On the lid of a control desk, a low raised border should set the control field apart from the bare ends. Please design the piece for its left and right sides, 24 a year.

Take the middle of the desk's front edge as datum, with y up the slope. A cross strip already closes the field at the top; its lower edge is at y = 356. The touch panel's frame reaches down to y = 127. The yellow disc of the stop button extends to x = −340, and the nearest lid screw head begins at x = ±690. The lid is painted sheet steel and ends at y = 37.

It carries no load beyond a sleeve or a cleaning cloth. It must not come loose or hide a control.

With no load to carry, the strip only has to be visible and stay put. A plain flat of 2 mm DC01, 20 mm wide, is enough. It is laser cut, welded to the lid and painted with it, so no screw can work loose.

Centred at x = ±352, its inner edge is at 342 mm. That is 2 mm outside the stop disc, and the same position serves both sides.

The length is 241 mm, from y = 115 to y = 356. The upper end butts against the cross strip, and the lower end runs 12 mm past the panel's frame. The border therefore covers the full height of the panel. At 2 mm high it can be felt, yet a cloth passes over it.

CAD program (FreeCAD, mm):

```python
"""Lid divider, drawn along x about its middle, with its underside on z = 0. On the lid it is turned to run along y, with its middle at x = 352 or -352, y = 235.5."""

import FreeCAD as App
import Part
from FreeCAD import Vector

LID_STRIP = 20
LID_STRIP_T = 2
LID_DIVIDER_Y = (115, 356)

length = LID_DIVIDER_Y[1] - LID_DIVIDER_Y[0]

result = Part.makeBox(length, LID_STRIP, LID_STRIP_T, Vector(-length / 2, -LID_STRIP / 2, 0))
Part.show(result)
```
